- Job: hold a regulator's valve seat down for life, let the gas out above it, and stop the diaphragm's downward stroke.
- Datum: a shoulder in the 316L body, at the bottom of a 14 mm pocket. The pocket opens at height 3.4 into a wide chamber.
- Seat: PCTFE disc, 10.5 mm across with a 1.8 mm bore, standing 0.1 mm above the shoulder. Press it flush.
- Poppet pin: 0.8 mm, on the axis, reaching height 4.7.
- Diaphragm: 0.1 mm foil, underside at 4.9. Stop it after 0.65 mm; it may land with about 780 N.
- Gas must still reach the chamber then, through more than the seat's 2.0 mm².
- Upward load: 1.7 kN from gas at 240 bar, plus an estimated 1.7 kN from the squeezed seat; 4.2 kN together at proof.
- Clean gas and vacuum: no threads, grease, rubber or copper alloy; Ra 0.4 µm or better.
- Quantity: 4,000 a year.

With threads banned from the gas and no need to reopen the joint, the retainer is staked. A ring punch pushes a 1 mm high collar of the body over its flange. At 3.4 kN the collar's root, π × 14 × 1 = 44 mm², sees 77 MPa in shear. Proof raises that to 95 MPa, still to be tested.

The flange is 13.95 mm across and 1.8 mm thick, which leaves depth in the pocket for collar and punch. The hub is as wide as the seat, so the thrust acts under the thick middle. Its top, at 4.25 mm, stops the diaphragm after 0.65 mm.

A 2 mm throat backs the seat almost to its bore and leaves 2.6 mm² round the pin. Above it the hole narrows to 1.2 mm, so the landed foil is well supported. Four 1.6 mm side holes carry the gas out below the foil.

It is turned from 316L, cross-drilled, tumbled to clear the outer burrs, and electropolished. Tumbling doesn't reach the burrs where the side holes meet the throat and the pin hole. A loose one could mark the seat or jam the pin, which has only 0.2 mm round it, and hold the valve open. So before electropolishing, the throat and pin hole are drilled through again to size, all the bores are brushed with fine abrasive brushes, and each crossing is checked under magnification.

CAD program (CadQuery, mm):

```python
"""Seat retainer. The flange is staked down on the body and backs the seat; the gas leaves the hub sideways, and its top stops the stroke."""

import cadquery as cq

BREAK = 0.2
FIT = 0.05
RIM_Z = 39
FLOOR_Z = 37.5
POCKET_D, POCKET_Z = 14, 34.1  # for the seat retainer
STAKE_DEPTH = 0.6
STAKE_H = 1
SHUT_GAP, LIFT = 0.2, 0.45  # the shut poppet's pin stands clear of the slack diaphragm
STROKE = SHUT_GAP + LIFT
RETAINER_H, RETAINER_FLANGE = RIM_Z - STROKE - POCKET_Z, FLOOR_Z - STAKE_DEPTH - STAKE_H - POCKET_Z
HUB_D, THROAT_D, PIN_HOLE_D = 10.5, 2, 1.2
GAS_HOLE_D, GAS_HOLE_H = 1.6, 2.7

flange = POCKET_D - FIT
retainer = (
    cq.Workplane("XY")
    .circle(flange / 2)
    .extrude(RETAINER_FLANGE)
    .faces("<Z")
    .edges()
    .chamfer(BREAK)
    .faces(">Z")
    .workplane()
    .circle(HUB_D / 2)
    .extrude(RETAINER_H - RETAINER_FLANGE)
    .faces(">Z")
    .edges()
    .chamfer(BREAK)
    .faces(">Z")
    .workplane()
    .hole(PIN_HOLE_D)
    .cut(cq.Workplane("XY").circle(THROAT_D / 2).extrude(GAS_HOLE_H))
)
for plane in ("YZ", "XZ"):
    gas_hole = cq.Workplane(plane, origin=(0, 0, GAS_HOLE_H)).circle(GAS_HOLE_D / 2).extrude(POCKET_D / 2, both=True)
    retainer = retainer.cut(gas_hole)

result = retainer
```
